- Base of a ball-screw axis with 1,100 mm of thread. The same part carries a sliding magazine or a bar that pushes an aircraft.
- Datum: x = 0 at the fixed bearing, y = 0 under the screw, z = 0 at the seats.
- Two 15 mm profile rails, 1,070 mm long from x = 20, centres at y = ±45, M4 every 60 mm.
- Motor block 60 mm wide, x = −68 to 0, M6 at x = −22 and −44, y = ±22. End block x = 1,100 to 1,120, M6 at x = 1,110, y = ±22. Both are screwed from below.
- Supports: M6 at y = ±66, x = 75, 535 and 945; the bars use only the outer two.
- A key must reach the shaft coupling from below at x = −53 and −37.
- Home sensor: two M3 at x = 14, y = ±8. Stop screw: M6 at x = 19.7, y = −21.
- Worst load: 484 N m about the vertical, through guide blocks 62 mm apart. It is the bar's peak of 400 N on an aircraft's leg 1.21 m from the screw.
- 120 a year.

Rails and bearing blocks must line up over more than a metre, and that decides the section. It is an aluminium extrusion, 148 × 12 mm, with two ribs 2 mm high. Each rib locates a bearing block on its inner side (60.2 mm apart) and a rail on its outer side (75 mm apart). Ribs and seats are milled in one set-up, so one cut aligns rails and screw.

The ribs also carry load. The moment of 484 N m over 62 mm presses one guide block sideways with 7.8 kN. On a rib 2 mm high and about 39 mm long that is 100 MPa. Aluminium 6063-T6 yields at 160 MPa or more, so the rib holds, and the M4 screws are spared.

The 12 mm thickness gives the M4 threads full depth and lets the M6 heads sink 6.5 mm from either side. At 120 a year a simple die pays, because little is left to mill. The length of 1,188 mm takes both blocks. Two 10 mm holes let the coupling key through.

The part in CadQuery (millimetres):

```python
"""Long bed."""

import cadquery as cq

LONG, SHORT = 1100, 555  # thread lengths
BED_W, BED_T, BED_HOLE_Y, BED_RIB = 148, 12, 66, 2
BED_HOLE_XS = {LONG: (75, 535, 945), SHORT: (15, 275, 495)}
GUIDE_Y, GUIDE_START, GUIDE_END = 45, 20, 10
BLOCK_W = 60
MOTOR_BLOCK_L = 68
END_BLOCK_L = 20
KEY_HOLE_XS, KEY_HOLE_D = (-53, -37), 10  # a key reaches the coupling from below
BLOCK_SCREW_Y = 22
MOTOR_BLOCK_SCREW_XS = (-22, -44)
HOME_GAP = 25
HOME_SENSOR_X = 14
STOP_SCREW_Y = -21
SENSOR_PITCH = 16
RAILS = {12: (12, 8, 10, 25, 3, 6, 4.5), 15: (15, 15, 11, 60, 4, 7.5, 5.3), 20: (20, 17.5, 14.6, 60, 5, 9.5, 8.5)}
CLEAR = {3: 3.4, 4: 4.5, 5: 5.5, 6: 6.6, 8: 9, 10: 11}
CAP_HEAD = {3: (5.5, 2.5), 4: (7, 3), 5: (8.5, 4), 6: (10, 5), 8: (13, 6)}  # diameter, key
COUNTERBORE = {3: 6.5, 4: 8, 5: 10, 6: 11, 8: 15}


def grid(xs, ys):
    return [(x, y) for x in xs for y in ys]


def both(size, middle=0):
    return (middle - size, middle + size)


def mirrored(half):
    """A whole outline from its right half, given from bottom to top."""
    return [*half, *[(-u, v) for u, v in half[::-1]]]


def rail_holes(size, length):
    pitch = RAILS[size][3]
    count = int((length - size) // pitch) + 1
    return [(k - (count - 1) / 2) * pitch for k in range(count)]


def guide_length(thread):
    return thread - GUIDE_START - GUIDE_END


def guide_middle(thread):
    return GUIDE_START + guide_length(thread) / 2


def bed_section():
    """The ribs locate the blocks inside and the rails outside; they and the seats are milled in one set-up."""
    rib, edge = BLOCK_W / 2 + 0.1, GUIDE_Y - RAILS[15][0] / 2
    return mirrored([(BED_W / 2, -BED_T), (BED_W / 2, 0), (edge, 0), (edge, BED_RIB), (rib, BED_RIB), (rib, 0)])


def bed_screws(thread):
    return grid((*MOTOR_BLOCK_SCREW_XS, thread + END_BLOCK_L / 2), both(BLOCK_SCREW_Y))


STOP_SCREW = (HOME_GAP - CAP_HEAD[6][0] / 2 - 0.3, STOP_SCREW_Y)  # its head stops the saddle if the controller fails
thread = LONG

top = cq.Workplane("XY")
bottom = cq.Workplane(cq.Plane(origin=(0, 0, -BED_T), xDir=(1, 0, 0), normal=(0, 0, -1)))

body = (
    cq.Workplane("YZ", origin=(-MOTOR_BLOCK_L, 0, 0))
    .polyline(bed_section())
    .close()
    .extrude(MOTOR_BLOCK_L + thread + END_BLOCK_L)
    .edges("|X and <Z")
    .fillet(1)
)

body = (
    body.copyWorkplane(top)
    .pushPoints(grid([guide_middle(thread) + x for x in rail_holes(15, guide_length(thread))], both(GUIDE_Y)))
    .hole(4)
    .pushPoints(grid([HOME_SENSOR_X], both(SENSOR_PITCH / 2)))  # the sensor sees the nut's flange
    .hole(3)
    .pushPoints([STOP_SCREW])
    .hole(6)
    .pushPoints(grid(KEY_HOLE_XS, [0]))
    .hole(KEY_HOLE_D)
    .pushPoints(grid(BED_HOLE_XS[thread], both(BED_HOLE_Y)))
    .cboreHole(CLEAR[6], COUNTERBORE[6], 6.5)
    .copyWorkplane(bottom)
    .pushPoints(bed_screws(thread))
    .cboreHole(CLEAR[6], COUNTERBORE[6], 6.5)
)

result = body
```
